- Clamps the bearing pair at the foot of a robot's lift screw, and carries the rubber ring that ends the downward travel.
- Datum: top of the deck that holds the bearings, on the screw's axis.
- Bearing seat 32 mm; the shim ring on the bearings ends 1 mm below the deck and must be pressed by 0.03 mm.
- Screw: 20 mm, turning, passes through.
- Deck threads: four M4 on a 44 mm circle, at 0°, 90° and so on.
- Rubber ring: 36 outside, 22 inside, 13 high, base at z 3.
- The nut above comes down on the ring; its screw heads sit on a 50 mm circle at ±60° and ±120°.
- Loads: 1.9 kN upward from the screw; about 13 kN down through the ring in a crash.
- 300 a year.

Two jobs share one axis, so one turned disc does both. It is 56 across and 5 thick, in 6061.

Below, a spigot of 32 mm reaches 1.03 mm into the seat: the 1 mm gap plus the nip that clamps the bearings. Above, a well 36 across and 2 deep centres the rubber ring for bonding. The 27 mm bore clears the screw by 3.5 mm a side and still leaves a rim for the shim.

In a crash the ring stands on the well's floor between 27 and 36 mm diameter, 445 mm². At 13 kN that is 29 MPa, passed straight down into deck and bearing ring. The upward 1.9 kN puts 475 N on each M4. Their heads clear the rubber by 0.5 mm, and stand between the nut's screw heads, not under them.

The model, in CadQuery:

```python
"""Screw cap."""

import cadquery as cq

FIT = 0.03  # a pilot is so much under its bore, which is gauged to ISO 286 H7
LEAD = 0.5  # lead-in chamfer
NIP = 0.03
CLEARANCE = {3: 3.4, 4: 4.5, 5: 5.5, 6: 6.6, 8: 9, 10: 11, 16: 18}
SCREW_BEARING = (15, 32, 9)
SCREW_CAP = (56, 44, 0)
CAP_T = 5
CAP_SPIGOT = 1
BUMPER_D = 36
BUMPER_SEAT = 2

spigot, bore = (SCREW_BEARING[1] - FIT) / 2, SCREW_BEARING[1] / 2 - 2.5

pilot = (
    cq.Workplane("XY")
    .circle(spigot)
    .extrude(-CAP_SPIGOT - NIP)
    .faces("<Z").edges().chamfer(0.3)
)

result = (
    cq.Workplane("XY")
    .circle(SCREW_CAP[0] / 2)
    .extrude(CAP_T)
    .faces("<Z").edges().chamfer(0.3)
    .faces(">Z").workplane(origin=(0, 0, CAP_T))
    .hole(BUMPER_D, BUMPER_SEAT)
    .faces(">Z").edges().chamfer(LEAD)
    .union(pilot)
    .faces(">Z").workplane(origin=(0, 0, CAP_T))
    .hole(2 * bore)
    .faces(">Z").workplane(origin=(0, 0, CAP_T))
    .polarArray(SCREW_CAP[1] / 2, SCREW_CAP[2], 360, 4)
    .hole(CLEARANCE[4])
)
```
